- Carries the planets of a gearbox's first stage and drives the second stage's sun: 300 rpm, 20 Nm at peak.
- It has no bearing: its planets centre it, and it floats 0.25 mm each way.
- Datum: its front face, against the shoulder of the output sun.
- Output sun's hub: 17.05 mm across with two flats 14.05 apart, 3.5 mm long, a tight fit.
- Three planets, 19 mm over the teeth and 7.9 wide, on a 15 mm radius, from 4.35 to 12.25 mm, each with a 0.5 mm washer on both sides and 0.1 mm of play in all.
- Planet pins: 5 mm, 14 long, hardened. They must not work forward.
- Input sun: 13 mm over the teeth, entering from the rear to 4.25 mm.
- Room: a 42 mm recess at the rear with its floor at 16 mm; another carrier 0.6 mm ahead of the datum.
- Synthetic grease; 3,000 a year.

Pins held at one end would lean under load, so this is a cage with a cheek at each end, in one piece. It is a 42CrMo4 cup, 40 mm across and 15.2 long, turned and then broached for the sun's hub. The flats take the peak torque if the press fit slips.

Three windows, 9.0 mm wide, are milled from outside at 20 mm radius. That clears each planet by at least 0.5 mm and leaves posts 3.3 mm thick at their narrowest. If half of the 20 Nm crosses them, each bends under about 220 N over 9 mm, near 50 MPa.

The pins' seats are cut in the same set-up as the windows. They measure 4.98 mm, so the bought pins need no special size. Each pin is pressed in from the rear onto a 1 mm floor in the front cheek, vented by a 3 mm hole. The rear bore of 17.4 mm clears the input sun.

The model, in FreeCAD:

```python
"""Input carrier. Z points to the rear, and the datum, its front face, lies at z = 40."""

import FreeCAD as App
import Part
from FreeCAD import Vector

EDGE = 0.3  # edge break
LEAD = 0.5  # lead-in of seats and spigots
MODULE = 0.5
PLANETS = 3
IN_SUN_TEETH, IN_PLANET_TEETH, IN_FACE = 24, 36, 7.9
OUT_SUN_TEETH = 48
IN_ORBIT = MODULE * (IN_SUN_TEETH + IN_PLANET_TEETH) / 2
PLANET_ANGLES = [90 + k * 360 / PLANETS for k in range(PLANETS)]
PIN_HOLE = 4.98
WASHER_T = 0.5
PLANET_PLAY = 0.1
WINDOW_D, PIN_SUNK, PIN_VENT, SUN_RELIEF = 40, 0.2, 3, 0.3  # a pin stops on the floor of its seat, below the rear face
IN_CARRIER_D, IN_CARRIER_BORE, IN_WINDOW_R, IN_PIN_L = 40, 17.4, 25, 14
IN_CARRIER_FRONT, IN_WINDOW_FRONT, IN_CARRIER_REAR = 40, 43.8, 55.2
IN_WINDOW_REAR = IN_WINDOW_FRONT + IN_FACE + 2 * WASHER_T + PLANET_PLAY
OUT_SUN_REAR = IN_WINDOW_FRONT - SUN_RELIEF
HUB_D = 17
HUB_FLATS = 14
OUT_SUN_TURN = 180 / OUT_SUN_TEETH

ORIGIN, Z_AXIS = Vector(0, 0, 0), Vector(0, 0, 1)


def cylinder(d, front, rear, x=0):
    """A cylinder along Z between two stations."""
    return Part.makeCylinder(d / 2, rear - front, Vector(x, 0, front))


def cut_cage(body, window_r, window_front, window_rear, orbit, front, rear, pin_l):
    """Cuts the planets' windows and the pins' vented seats in the carrier."""
    seat_floor = rear - pin_l - PIN_SUNK
    window = cylinder(WINDOW_D, window_front, window_rear, window_r)
    seat = cylinder(PIN_HOLE, seat_floor, rear, orbit)
    vent = cylinder(PIN_VENT, front, seat_floor, orbit)
    countersink = Part.makeCone(PIN_HOLE / 2, PIN_HOLE / 2 + EDGE, EDGE, Vector(orbit, 0, rear - EDGE))
    for angle in PLANET_ANGLES:
        for tool in (window, seat, vent, countersink):
            body = body.cut(tool.rotated(ORIGIN, Z_AXIS, angle))
    return body


def hub_hole():
    flats = Part.makeBox(HUB_FLATS, 2 * HUB_D, OUT_SUN_REAR - IN_CARRIER_FRONT, Vector(-HUB_FLATS / 2, -HUB_D, IN_CARRIER_FRONT))
    return cylinder(HUB_D, IN_CARRIER_FRONT, OUT_SUN_REAR).common(flats.rotated(ORIGIN, Z_AXIS, OUT_SUN_TURN))


# turned body
part = cylinder(IN_CARRIER_D, IN_CARRIER_FRONT, IN_CARRIER_REAR)
part = part.makeChamfer(EDGE, [e for e in part.Edges if isinstance(e.Curve, Part.Circle)])
part = part.cut(cylinder(IN_CARRIER_BORE, OUT_SUN_REAR, IN_CARRIER_REAR))
bore_rim = [
    e for e in part.Edges
    if isinstance(e.Curve, Part.Circle)
    and abs(e.Curve.Radius - IN_CARRIER_BORE / 2) < 1e-4
    and abs(e.Curve.Center.z - IN_CARRIER_REAR) < 1e-4
]
part = part.makeChamfer(LEAD, bore_rim)

# hub seat; the lead-in cone runs on into the open hole, its seam clear of the flats
part = part.cut(hub_hole())
lead_in = Part.makeCone(HUB_FLATS / 2 + LEAD, HUB_FLATS / 2 - LEAD, 2 * LEAD, Vector(0, 0, IN_CARRIER_FRONT))
part = part.cut(lead_in.rotated(ORIGIN, Z_AXIS, 90))

part = cut_cage(part, IN_WINDOW_R, IN_WINDOW_FRONT, IN_WINDOW_REAR, IN_ORBIT, IN_CARRIER_FRONT, IN_CARRIER_REAR, IN_PIN_L)

result = part.removeSplitter()
Part.show(result)
```
